Parents open this cover to change the cells of a swimming toy fish. It closes the belly, presses a gasket and completes the fish's outline, in its own colour. 500,000 a year.

Take the flat face between cover and body as height 0 and the cells' axis as length 0. The opening runs from 13.05 ahead to 9.45 behind. Behind it the hull has a pocket, 7.3 wide and 1.6 deep beyond the opening, with a ledge about 1.3 below the face. In front, an M2 pan head screw (head 4 × 1.6) stands 10.1 ahead and pulls against a stub at height 0; its thread starts 3.8 from the head and must reach an insert 2.6 above the face. A 3 mm washer on the waist between head and thread keeps the screw captive in the cover.

The gasket runs round the cells, 7 to 10 mm from their axis, and needs a flat seat. The cells stand 0.1 below the face, on a glued-in steel ballast of 12.8 × 7 × 1.9, centred 1 behind the axis. Behind the cells, 6.75 from their axis, a spring contact presses on the ballast and takes plus from it. The belly is about 4 deep here and carries two fins.

With a pocket behind and a screw in front, the cover can hook in and swing shut. A tab, 7 × 1.6 × 1.3 mm, hooks in above the ledge. The cover enters tilted by 9°, so the rear face under the tab leans by the same angle, and chamfers at the nose and beside the tab let it press home.

It is injection moulded in clear ABS, parted on the flat top, which leaves the gasket's seat free of steps. Inside that seat a pocket holds the ballast with its top 0.1 below the face, and a recess 0.2 deep round it keeps the cells off the plastic, so that they stand on the steel.

The screw clamps 1 mm of plastic, which puts the start of its thread 2.8 above the face, inside the insert. Its head sinks into a 4.3 mm counterbore. The hole, 2.2 mm wide, passes the thread but not the washer. Wings 1.7 thick close the underside of the fish's side fins. The two belly fins are 1.3 thick and thin towards their edge for draft.

CAD program (FreeCAD, mm):

```python
"""Belly cover. X runs aft from the fish's nose, Z up from its axis. The cells' axis lies at x = 23.1, the face between cover and body at z = -9.2."""

import FreeCAD as App
import Part
from FreeCAD import Vector
from math import hypot, radians, sqrt, tan

BODY = [(0, 0, 0, 0), (1.5, 2.3, 3.6, 2.3), (4, 4.3, 6.4, 4.1), (8, 7, 9.4, 6), (13, 10.2, 11.9, 7.6), (19, 13.3, 13.1, 8.6),
        (26, 14.6, 13.3, 8.9), (33, 14.2, 12.5, 8.6), (39, 12.5, 11.2, 7.9), (45, 9.4, 8.9, 6.5), (50, 6.4, 6.3, 4.6), (54, 5.3, 5.2, 3.6)]
body_length = BODY[-1][0]
reach = 11  # from the fish's middle plane to beyond the skin
play = 0.1  # a side, where pieces nest or are glued
PELVIC = [(16.2, -10.4), (17.9, -14), (21.5, -15.8), (26, -16.3), (29.5, -15.3), (30.6, -10.4)]
pelvic_t = 1.3
pelvic_y = 4
lift = -min(z for _, z in PELVIC)  # the belly fins reach the floor
belly_z = -9.2  # the face between cover and body
well_x = 23.1
well_bore = 12.1
corner_r = 4
channel_r = 7.4
cell_drop = 0.1
cell_z = belly_z - cell_drop
cover_x0 = 10.2
cover_x1 = 32.4
wing_x0, wing_x1, wing_w, wing_t = 17, 32.1, 16.8, 1.7
tab_w, tab_l, tab_t = 7, 1.6, 1.3
cover_tilt, nose_lead, rear_lead = 9, 0.6, 0.3  # degrees at which it is hooked in, and its lead-ins
screw_x = 13
screw_d = 2
head_d = 4
head_h = 1.6
screw_grip = 1
ballast_x, ballast_l, ballast_w, ballast_r, ballast_t = 24.1, 12.8, 7, 1, 1.9


def faired(x):
    """Height, depth and half width of the body at x, on smooth curves through BODY that close round at the nose."""
    knots = [sqrt(row[0]) for row in BODY]
    u = sqrt(max(x, 0))
    k = min(sum(knot <= u for knot in knots), len(knots) - 1) - 1
    step = knots[k + 1] - knots[k]
    t = (u - knots[k]) / step

    def slope(i, column):
        a, b = max(i - 1, 0), min(i + 1, len(knots) - 1)
        return (BODY[b][column] - BODY[a][column]) / (knots[b] - knots[a])

    return [BODY[k][c] + (BODY[k + 1][c] - BODY[k][c]) * t * t * (3 - 2 * t) + step * t * (1 - t) * ((1 - t) * slope(k, c) - t * slope(k + 1, c)) for c in (1, 2, 3)]


def stations():
    """Places along the body, closer together at the nose."""
    start, steps = 0.02, [hypot(k, 4) - 4 for k in range(31)]
    return [start + (body_length - start) * step / steps[-1] for step in steps]


def half_body():
    """The left half of the body as a solid."""
    sections = []
    for x in stations():
        top, bottom, w = faired(x)
        lean = 0.03 * w  # draft for the hull's halves, which part on the middle plane
        skin = Part.BezierCurve()
        skin.setPoles([
            Vector(x, 0, top),
            Vector(x, -0.8 * w, top - lean),
            Vector(x, -1.15 * w, 0.7 * top),
            Vector(x, -1.15 * w, -0.7 * bottom),
            Vector(x, -w, lean - bottom),
            Vector(x, 0, -bottom),
        ])
        middle = Part.LineSegment(Vector(x, 0, -bottom), Vector(x, 0, top))
        sections.append(Part.Wire([skin.toShape(), middle.toShape()]))
    return Part.makeLoft(sections, True, False, False, 8)


def closed_spline(points):
    curve = Part.BSplineCurve()
    curve.interpolate(points)
    return Part.Face(Part.Wire([curve.toShape(), Part.makeLine(points[-1], points[0])]))


def polygon_face(points):
    return Part.Face(Part.makePolygon(points + points[:1]))


def rounded_rectangle(x0, x1, w, r, z):
    """A wire at height z, from x0 to x1 and w wide about the middle plane."""
    y = w / 2 - r
    centres = [(x1 - r, y), (x0 + r, y), (x0 + r, -y), (x1 - r, -y)]
    arcs = [Part.makeCircle(r, Vector(cx, cy, z), Vector(0, 0, 1), 90 * i, 90 * i + 90) for i, (cx, cy) in enumerate(centres)]
    edges = []
    for i, arc in enumerate(arcs):
        following = arcs[(i + 1) % 4]
        edges += [arc, Part.makeLine(arc.Vertexes[-1].Point, following.Vertexes[0].Point)]
    return Part.Wire(edges)


def well_plan(grow):
    """A D about the cells' axis that takes in their bore and the room for the plus contact behind it, grown all round."""
    front, back = well_bore / 2 + grow, channel_r + grow
    r = corner_r + grow
    k = r * (1 - sqrt(0.5))
    outline = [
        Part.LineSegment(Vector(0, -front, 0), Vector(back - r, -front, 0)),
        Part.Arc(Vector(back - r, -front, 0), Vector(back - k, k - front, 0), Vector(back, r - front, 0)),
        Part.LineSegment(Vector(back, r - front, 0), Vector(back, front - r, 0)),
        Part.Arc(Vector(back, front - r, 0), Vector(back - k, front - k, 0), Vector(back - r, front, 0)),
        Part.LineSegment(Vector(back - r, front, 0), Vector(0, front, 0)),
        Part.Arc(Vector(0, front, 0), Vector(-front, 0, 0), Vector(0, -front, 0)),
    ]
    return Part.Face(Part.Wire([piece.toShape() for piece in outline]))


def cover_outside():
    """The belly cover before it is cored: the belly of the body, a wing under each pectoral fin, two fins and a tab."""
    # under the tab the rear face leans by the tilt, so that the hooked cover lies fully aft
    heel_z = belly_z - tab_t
    side = [(cover_x0, belly_z), (cover_x0, -lift), (cover_x1 - (lift + heel_z) * tan(radians(cover_tilt)), -lift), (cover_x1, heel_z), (cover_x1, belly_z)]
    block = polygon_face([Vector(x, -reach, z) for x, z in side]).extrude(Vector(0, 2 * reach, 0))
    belly = half_body().common(block)

    inset = wing_t * tan(radians(5))
    wing = Part.makeLoft([
        rounded_rectangle(wing_x0, wing_x1, wing_w, 1.5, belly_z),
        rounded_rectangle(wing_x0 + inset, wing_x1 - inset, wing_w - 2 * inset, 1.5 - inset, belly_z - wing_t),
    ], True, True)
    wing = wing.makeFillet(0.7, [e for e in wing.Edges if e.CenterOfMass.z < belly_z - wing_t + 0.01])

    outline = closed_spline([Vector(x, -pelvic_y, z) for x, z in PELVIC])
    fin = outline.extrude(Vector(0, -pelvic_t / 2, 0)).fuse(outline.extrude(Vector(0, pelvic_t / 2, 0)))
    # the fin thins to its edge, for draft
    root_z = PELVIC[0][1]
    fin_h = lift + root_z + 0.5
    root = (pelvic_t - 0.02) / 2
    tip = root - fin_h * tan(radians(1.5))
    taper = polygon_face([
        Vector(0, -pelvic_y - root, root_z),
        Vector(0, -pelvic_y + root, root_z),
        Vector(0, -pelvic_y + tip, root_z - fin_h),
        Vector(0, -pelvic_y - tip, root_z - fin_h),
    ]).extrude(Vector(cover_x1, 0, 0))
    fin = fin.common(taper).removeSplitter()
    # the curved edges on both flanks
    fin = fin.makeFillet(0.35, [e for e in fin.Edges if e.BoundBox.ZLength > 1 and abs(e.CenterOfMass.y + pelvic_y) > 0.1])

    tab = Part.makeBox(tab_l, tab_w, tab_t, Vector(cover_x1, -tab_w / 2, heel_z))
    tab = tab.makeChamfer(0.3, [e for e in tab.Edges if e.CenterOfMass.x > cover_x1 + tab_l - 0.01 and e.CenterOfMass.z < heel_z + 0.01])

    left = Part.makeBox(body_length, reach, 2 * lift, Vector(0, -reach, -2 * lift))
    half = belly.fuse([wing, fin, tab]).common(left)
    cover = half.fuse(half.mirror(Vector(0, 0, 0), Vector(0, 1, 0))).removeSplitter()
    head = Part.makeCylinder(head_d / 2 + 0.15, 2 * head_h, Vector(screw_x, 0, belly_z - screw_grip - 2 * head_h))
    return cover.cut(head)


def cover_hollow():
    """The recess inside the sealing face, the ballast's pocket, the screw's hole, and the lead-ins at the nose and beside the tab."""
    recess = well_plan(0.25).translated(Vector(well_x, 0, belly_z)).extrude(Vector(0, 0, -2 * cell_drop))
    pocket_l = ballast_l + 2 * play
    pocket = Part.Face(rounded_rectangle(ballast_x - pocket_l / 2, ballast_x + pocket_l / 2, ballast_w + 2 * play, ballast_r + play, cell_z))
    pocket = pocket.extrude(Vector(0, 0, -ballast_t))
    hole = Part.makeCylinder(screw_d / 2 + 0.1, screw_grip, Vector(screw_x, 0, belly_z - screw_grip))
    leads = []
    for x, lead, y0, y1 in ((cover_x0, nose_lead, -reach, reach), (cover_x1, rear_lead, tab_w / 2, reach), (cover_x1, rear_lead, -reach, -tab_w / 2)):
        diamond = polygon_face([Vector(x + lead, y0, belly_z), Vector(x, y0, belly_z + lead), Vector(x - lead, y0, belly_z), Vector(x, y0, belly_z - lead)])
        leads.append(diamond.extrude(Vector(0, y1 - y0, 0)))
    return recess.fuse([pocket, hole] + leads)


result = cover_outside().cut(cover_hollow())
Part.show(result)
```
